Each tooth of a servo motor's stator needs a winding that gives 475 ampere-turns from 9.5 A, continuously, while losing no more than 25 W at 135 °C.

Sizes from the shaft axis and the end of the iron:
- Lined tooth: 18.7 mm wide, iron 74 mm long. Rounded saddles of 9 mm radius cover its ends; their straight sides stand 4.35 mm out.
- Radial room: 61.5 to 82.7 mm.
- The next tooth is 30° away; a divider 1.3 mm thick stands on the middle line between.
- Head room past the iron: 24 mm.
- Both ends of the conductor leave toward the rear, to be joined 17 mm past the iron.
- The slot's mouth is only 4 mm wide.

72,000 a year.

475 ampere-turns at 9.5 A are 50 turns. A pre-wound coil can't pass the 4 mm mouth, so a needle lays enamelled copper wire round the tooth in place.

The wire is 1.3 mm thick. A mean turn is 245 mm, so 12.2 m have 0.23 ohm at 135 °C, and 9.5² × 0.23 = 21 W. With 1.1 mm wire the loss would be 29 W, over the limit.

The slot narrows toward the shaft, so the five layers hold 13, 11, 10, 10 and 6 turns, and the last keeps to the wide outer part. About 3 mm stays free between neighbouring coils, enough for a 2.4 mm needle and later the divider. The turns step by 1.65 mm.

The wire runs straight for 4 mm past the iron, then arches over the saddle. The head stands 21 mm out.

CAD program (FreeCAD, mm):

```python
"""Coil. z = 0 is the middle of the stack; both tails point to the rear."""

import FreeCAD as App
import Part
from FreeCAD import Vector

Z_STACK_FRONT = -37
Z_STACK_BACK = -117
STACK_RING_T = 3
Z_IRON_FRONT, Z_IRON_BACK = Z_STACK_FRONT - STACK_RING_T, Z_STACK_BACK + STACK_RING_T
IRON_L = Z_IRON_FRONT - Z_IRON_BACK
TOOTH_W = 18
LINER_T, LINER_PLAY, LINER_OVERHANG = 0.3, 0.05, 4  # the slot's liner stands 4 out of the iron at each end
LINED = LINER_PLAY + LINER_T
WIRE_D, WIRE_STEP, FIRST_PLACE, TAIL_L = 1.3, 1.65, 82, 13  # the wire is 1.4 over its enamel, and resin fills the rest of a step
TURNING_PLACES = (0, 12, 1, 11, 1, 7)  # the needle lays five layers, each from one of these places to the next, counted from the yoke


def coil_legs():
    """(x, y) of each straight of the wire round the tooth on +X, as it is wound. The last turn of a layer climbs into the next one."""
    legs, spans = [], list(zip(TURNING_PLACES, TURNING_PLACES[1:]))
    for layer, (start, end) in enumerate(spans):
        step, y = 1 if end > start else -1, TOOTH_W / 2 + LINED + WIRE_D / 2 + layer * WIRE_STEP
        for place in range(start + step * bool(layer), end + step, step):
            x, climbs = FIRST_PLACE - place * WIRE_STEP, place == end and layer + 1 < len(spans)
            legs += [(x, y), (x, -y - climbs * WIRE_STEP)]
    return legs


legs, knee = [Vector(x, y, 0) for x, y in coil_legs()], Vector(0, 0, IRON_L / 2 + LINER_OVERHANG)
tail = Vector(0, 0, TAIL_L)

edges = []
for k, (leg, onward) in enumerate(zip(legs, legs[1:])):
    side = (-1) ** k
    end = knee * side
    start = leg - end - tail if k == 0 else leg - end
    top = (leg + onward) * 0.5 + end + Vector(0, 0, side * leg.distanceToPoint(onward) / 2)
    edges.append(Part.LineSegment(start, leg + end).toShape())
    edges.append(Part.Arc(leg + end, top, onward + end).toShape())
edges.append(Part.LineSegment(legs[-1] + knee, legs[-1] - knee - tail).toShape())
wire = Part.Wire(edges)

profile = Part.Wire([Part.makeCircle(WIRE_D / 2, legs[0] - knee - tail)])
coil = wire.makePipeShell([profile], True, False)

result = coil
Part.show(result)
```
